- Closes the end of a hollow gantry beam against coolant mist, chips and hands.
- The beam's end is 380 mm square with 24 mm outer corners and an 8 mm wall. Nothing may stand out past its sides, because rail strips lie there.
- A frame inside, flush with the end, has four M6 threads at ±160 mm across and ±135 mm up. Its centre lies 0.5 mm below the beam's.
- The frame is 9.5 mm thick.
- No working load; it may be leaned on or knocked during service.
- Comes off for inspection of the beam.
- Two per gantry, 60 a year.

This is a flat cover, so it is laser cut from DC01 sheet and powder coated against the mist. No bend is needed: the tube's end and the frame support it all round.

It measures 366 × 376 mm. That covers the 364 mm opening and stays inside the 380 mm outline, with 7 mm to spare at each side and at least 1.5 mm at top and bottom. The 20 mm corners follow the tube's.

At 3.04 mm the sheet stays flat between screws up to 320 mm apart and stands a knock. Four 6.6 mm holes give the M6 screws 0.6 mm of play. A 12 mm screw passes the sheet and uses about 9 mm of the frame's thread.

The part in FreeCAD (millimetres):

```python
"""Beam end cap."""

import FreeCAD as App
import Part
from FreeCAD import Vector

CLEAR = {3: 3.4, 4: 4.5, 5: 5.5, 6: 6.6, 8: 9, 10: 11, 12: 13.5, 20: 22}


def grid(xs, ys):
    return [(x, y) for x in xs for y in ys]


CAP, CAP_T, CAP_SCREWS = (366, 376), 3.04, grid((-160, 160), (-135, 135))
size = CAP
t = CAP_T
r = 20
points = CAP_SCREWS
screw = 6

plate = Part.makeBox(size[0], size[1], t, Vector(-size[0] / 2, -size[1] / 2, 0))
corners = [
    e for e in plate.Edges
    if e.BoundBox.ZLength > t / 2
]
plate = plate.makeFillet(r, corners)

holes = [
    Part.makeCylinder(CLEAR[screw] / 2, t + 2, Vector(x, y, -1))
    for x, y in points
]

result = plate.cut(holes)
Part.show(result)
```
